This part closes the rear of a robot's wrist gearbox, and carries three servo motors and the rear bearing of the central rod.

- Datum: the rod's axis and the housing's rear face.
- Motors: 13 kg, 130 mm square, spigot 110 × 5, four M8 screws on a 145 mm circle, peak 40 N m. An O-ring in each flange's face, 119 mm in middle diameter, seals round the spigot. Their axes are at (66.9, 60.2), (−66.9, 60.2) and (0, −80). Pinions up to 84 mm across leave with them.
- Housing: M8 threads at (±45, 138), (±104, 137), (±84, −34), (±80, −88); 8 mm dowels at (0, 138) and (−82, −61).
- Rod bearing: 32 mm outside, 9 wide, starting 3 mm in front of the face. The rod's end, 20 mm across, stands 7 mm out behind it. A gear hub begins 13 mm in front of the face.
- Grease in front, dusty air behind.
- 200 a year.

Three motor seats, a bearing seat and two dowel holes must agree with each other, so I mill them all from one piece of 6061-T6 plate in two set-ups. It needs no casting pattern.

The plate is 22 mm thick. The motors' M8 threads are 15 mm deep and their drill points stop at 20 mm, so the holes stay blind and no grease leaks along the screws. Each motor seat is 110 mm across and 6 deep, then opens through at 88 mm, which lets the 84 mm pinion pass.

A 46 mm boss rises 12 mm to hold the rod's bearing, 1 mm short of the gear hub. Behind the bearing a 24 mm pocket, 9 deep, clears the rod's end.

A groove for 3 mm sealing cord runs inside all the plate's screws and dowels, so none of them needs a seal. The screw heads are sunk 9 mm and lie clear of the motor flanges.

CAD program (FreeCAD, mm):

```python
"""Motor plate. Z runs forward along the rod's axis, and the housing's rear face is at z = 107."""

import math

import FreeCAD as App
import Part
from FreeCAD import Vector

LEAD = 1  # lead-in of seats and spigots
PITCH = {3: 0.5, 4: 0.7, 5: 0.8, 6: 1, 8: 1.25, 10: 1.5, 12: 1.75, 16: 2, 20: 2.5}
TAP_DRILL = {3: 2.5, 4: 3.3, 5: 4.2, 6: 5, 8: 6.8, 10: 8.5, 12: 10.2, 16: 14, 20: 17.5}
CLEAR = {3: 3.4, 4: 4.5, 5: 5.5, 6: 6.6, 8: 9, 10: 11, 12: 13.5, 16: 17.5}
COUNTERBORE = {5: 10, 6: 11, 8: 15, 10: 18, 12: 20, 16: 26}
BEARING = {6002: (15, 32, 9), 6202: (15, 35, 11), 6907: (35, 55, 10), 6010: (50, 80, 16), 30202: (15, 35, 11.75)}
DRILL_POINT = 140


def polar(radius, angle):
    return radius * math.cos(math.radians(angle)), radius * math.sin(math.radians(angle))


def circle_of(count, d):
    return [polar(d / 2, 180 / count + k * 360 / count) for k in range(count)]


GLAND = (4, 2.3)
MOTOR_SPIGOT = 110
MOTOR_BOLTS = (8, 145)  # thread, circle
GEARBOX_REAR = 107
MOTOR_PLATE = [(134, 152, 26), (134, -14, 10), (96, -26, 16), (96, -98, 16), (65, -120, 16), (65, -146, 8)]  # half of it: corners and their radii
PLATE_SEAL = [(122, 123, 50), (122, 22, 20), (84, -7, 20), (33, -132, 30)]  # half of the cord's way round the gear room
WRIST_MODULE = 2
WRIST_TEETH = {4: (31, 59), 5: (36, 54), 6: (40, 40)}  # pinion, gear
WRIST_MOTOR_ANGLE = {4: 42, 5: 138, 6: 270}
WRIST_MOTOR_AT = {j: polar(WRIST_MODULE * sum(WRIST_TEETH[j]) / 2, WRIST_MOTOR_ANGLE[j]) for j in WRIST_TEETH}
MOTOR_PLATE_THICK = 22
WRIST_MOTOR_FACE = GEARBOX_REAR - MOTOR_PLATE_THICK
PLATE_SCREW_SPOTS = [(u * x, y) for u in (1, -1) for x, y in ((45, 138), (104, 137), (84, -34), (80, -88))]
PLATE_DOWEL_SPOTS = [(0, 138), (-82, -61)]
PLATE_MOTOR_SPOTS = [(at[0] + x, at[1] + y) for at in WRIST_MOTOR_AT.values() for x, y in circle_of(4, MOTOR_BOLTS[1])]
PINION_WAY, ROD_BOSS, ROD_END_ROOM = 88, 46, 24
ROD_BEARING_AT = 110


def turn(corners, at=(0, 0)):
    """Revolves (diameter, height) corners about the vertical axis through at."""
    points = [Vector(d / 2, 0, z) for d, z in corners]
    half = Part.Face(Part.makePolygon(points + points[:1]))
    return half.revolve(Vector(0, 0, 0), Vector(0, 0, 1), 360).translated(Vector(at[0], at[1], 0))


def disc(d, start, end, at=(0, 0)):
    return Part.makeCylinder(d / 2, end - start, Vector(at[0], at[1], start))


def seat(d, mouth, floor, at=(0, 0), lead=LEAD):
    """A bore from the face at mouth down to floor, with a lead-in."""
    way = math.copysign(lead, floor - mouth)
    return turn([(0, mouth), (d + 2 * lead, mouth), (d, mouth + way), (d, floor), (0, floor)], at)


def groove_along(outline, z, size):
    """The groove for a round cord, in the face at z."""
    depth = Vector(0, 0, size[1])
    outer = outline.makeOffset2D(size[0] / 2).extrude(depth)
    inner = outline.makeOffset2D(-size[0] / 2).extrude(depth)
    return outer.cut(inner).translated(Vector(0, 0, z - size[1]))


def tapped(spots, m, depth, z):
    """Blind tapped holes, upward from the face at z."""
    core = TAP_DRILL[m]
    deep = depth + 3 * PITCH[m]
    point = core / 2 / math.tan(math.radians(DRILL_POINT / 2))
    corners = [(0, z), (m, z), (m, z + depth), (core, z + depth), (core, z + deep), (0, z + deep + point)]
    return [turn(corners, at) for at in spots]


def cleared(spots, m, depth, sink, z):
    """Counterbored screw holes, upward from the face at z."""
    d, head = CLEAR[m], COUNTERBORE[m]
    corners = [(0, z), (head, z), (head, z + sink), (d, z + sink), (d, z + depth), (0, z + depth)]
    return [turn(corners, at) for at in spots]


def mirrored_outline(half):
    """An outline across the rod's axis, from the rounded corners of its one half."""
    corners = [*[(-x, y, r) for x, y, r in half], *reversed(half)]
    arcs = []
    for k, (x, y, radius) in enumerate(corners):
        corner = Vector(x, y, 0)
        back = (Vector(*corners[k - 1][:2], 0) - corner).normalize()
        ahead = (Vector(*corners[(k + 1) % len(corners)][:2], 0) - corner).normalize()
        angle = back.getAngle(ahead) / 2
        reach = radius / math.tan(angle)
        middle = (back + ahead).normalize() * (radius / math.sin(angle) - radius)
        arcs.append((corner + back * reach, corner + middle, corner + ahead * reach))
    edges = []
    for k, arc in enumerate(arcs):
        edges.append(Part.LineSegment(arcs[k - 1][2], arc[0]).toShape())
        edges.append(Part.Arc(*arc).toShape())
    return Part.Face(Part.Wire(edges))


boss_top = ROD_BEARING_AT + BEARING[6002][2]
plate = mirrored_outline(MOTOR_PLATE).extrude(Vector(0, 0, MOTOR_PLATE_THICK))
plate.translate(Vector(0, 0, WRIST_MOTOR_FACE))
plate = plate.fuse(disc(ROD_BOSS, GEARBOX_REAR, boss_top)).removeSplitter()

cuts = [
    seat(BEARING[6002][1], boss_top, ROD_BEARING_AT),
    disc(ROD_END_ROOM, ROD_BEARING_AT - 9, ROD_BEARING_AT),
]
for at in WRIST_MOTOR_AT.values():
    cuts.append(seat(MOTOR_SPIGOT, WRIST_MOTOR_FACE, WRIST_MOTOR_FACE + 6, at))
    cuts.append(disc(PINION_WAY, WRIST_MOTOR_FACE, GEARBOX_REAR, at))
cuts.append(groove_along(mirrored_outline(PLATE_SEAL), GEARBOX_REAR, GLAND))
cuts += cleared(PLATE_SCREW_SPOTS, 8, MOTOR_PLATE_THICK, 9, WRIST_MOTOR_FACE)
cuts += [disc(8, WRIST_MOTOR_FACE, GEARBOX_REAR, at) for at in PLATE_DOWEL_SPOTS]
cuts += tapped(PLATE_MOTOR_SPOTS, MOTOR_BOLTS[0], 15, WRIST_MOTOR_FACE)
for cut in cuts:
    plate = plate.cut(cut)

result = plate.removeSplitter()
Part.show(result)
```
